Wanted: the outer half of the case for a forearm motion tracker with a 2.4 GHz radio. Datum: centre of the strap side, z outward, y to the elbow. The whole case may be 35 x 55 x 15 mm.

The base is 30 x 47 with corners of 4 mm radius. Its rim is at z 3; a lip of 27 x 44 rises to z 4.4. A tab stands on the rim at x -15, y 10, 5 mm long and 1.4 high.

The board, 26.6 x 43 mm, rests on the base with its top at z 7.3. M2 screws come up through it at (9.5, -18.4) and (-9.5, 18.4), as far as z 10.3, and must clamp it. On the +x side a micro USB type B socket is centred at y 2.5, z 8.6, and reaches slightly into the wall. A pairing switch at y 16, z 8.3 is pressed with a pen tip. The case gets knocked about on the arm. 20 a year.

A metal cover would shut the radio in, so this one is PA12, printed from powder with its open side free to empty.

It matches the base at 30 x 47 mm and ends at z 13. Walls are 1.2 and the roof 1.8, since the roof takes the knocks; its outer edge is rounded to 2.5, which leaves only 1.0 between the rounding and the square corner inside. Knocks land on that edge too, so the rounding should come down to 2, which leaves 1.2 there, as in the walls.

Two 6.2 mm bosses come down from the roof on to the board, with 3 mm holes for inserts set in hot. The lower edge stops 0.3 above the base's rim, so the screws clamp the board before the case halves touch.

The +x wall has an 8.6 x 3.4 slot for the USB plug and a 3.2 hole for the pen tip. Below the slot the wall is thinned by 0.4 inside, which lets the cover down past the socket's mouth. A 5.6 mm notch clears the base's tab by 0.3 each side.

The part in FreeCAD (millimetres):

```python
"""Tracker cover."""

import FreeCAD as App
import Part
from FreeCAD import Vector

ROOF = 1.8
BOSS_D = 6.2
INSERT_D = 3
TRACKER = (30, 47, 13)
TRACKER_CORNER = 4
TRACKER_ROUND = 2.5
TRACKER_WALL = 1.2
TRACKER_SEAM_Z, TRACKER_SEAM, TRACKER_LIP = 3, 0.3, (0.8, 1.4)
TRACKER_BOARD, TRACKER_BOARD_Z = (26.6, 43, 0.8), 6.5
TRACKER_KEY = (5, 10)  # length and y of a tab that lets the cover on one way round only
TRACKER_SCREWS = [(9.5, -18.4), (-9.5, 18.4)]
USB_SLOT, USB_Y, USB_Z, USB_RELIEF = (8.6, 3.4), 2.5, 1.3, 0.4  # micro USB type B
BUTTON_HOLE, BUTTON_Y, BUTTON_Z = 3.2, 16, 1  # a pen tip reaches the pairing switch here; the tracker wakes when it is moved


def tracker_block(z, height, inset=0.0):
    length, width = TRACKER[0] - 2 * inset, TRACKER[1] - 2 * inset
    block = Part.makeBox(length, width, height, Vector(-length / 2, -width / 2, z))
    uprights = [e for e in block.Edges if e.BoundBox.ZLength > 1]
    return block.makeFillet(TRACKER_CORNER - inset, uprights)


bottom, board_top, roof = TRACKER_SEAM_Z + TRACKER_SEAM, TRACKER_BOARD_Z + TRACKER_BOARD[2], TRACKER[2] - ROOF

cover = tracker_block(bottom, TRACKER[2] - bottom)
top_edges = [e for e in cover.Edges if e.CenterOfMass.z > TRACKER[2] - 0.01]
cover = cover.makeFillet(TRACKER_ROUND, top_edges)
cover = cover.cut(tracker_block(0, roof, TRACKER_WALL))

bosses = [Part.makeCylinder(BOSS_D / 2, roof - board_top, Vector(x, y, board_top)) for x, y in TRACKER_SCREWS]
holes = [Part.makeCylinder(INSERT_D / 2, roof - board_top, Vector(x, y, board_top)) for x, y in TRACKER_SCREWS]
cover = cover.multiFuse(bosses).removeSplitter()
for hole in holes:
    cover = cover.cut(hole)

wall_x = TRACKER[0] / 2 - 2 * TRACKER_WALL
usb = Part.makeBox(
    2 * TRACKER_WALL, USB_SLOT[0], USB_SLOT[1],
    Vector(wall_x, USB_Y - USB_SLOT[0] / 2, board_top + USB_Z - USB_SLOT[1] / 2),
)
usb = usb.makeFillet(1, [e for e in usb.Edges if e.BoundBox.XLength > 1])
cover = cover.cut(usb)
button = Part.makeCylinder(
    BUTTON_HOLE / 2, 2 * TRACKER_WALL, Vector(wall_x, BUTTON_Y, board_top + BUTTON_Z), Vector(1, 0, 0)
)
cover = cover.cut(button)

# lets the cover down past the socket's mouth
relief = Part.makeBox(
    2 * USB_RELIEF, USB_SLOT[0], board_top + USB_Z,
    Vector(TRACKER[0] / 2 - TRACKER_WALL - USB_RELIEF, USB_Y - USB_SLOT[0] / 2, 0),
)
cover = cover.cut(relief)

# notch for the base's tab
notch_width = TRACKER_KEY[0] + 2 * TRACKER_SEAM
notch = Part.makeBox(
    3 * TRACKER_WALL, notch_width, TRACKER_LIP[1],
    Vector(-TRACKER[0] / 2 - 1.5 * TRACKER_WALL, TRACKER_KEY[1] - notch_width / 2, bottom),
)
cover = cover.cut(notch)

result = cover.removeSplitter()
Part.show(result)
```
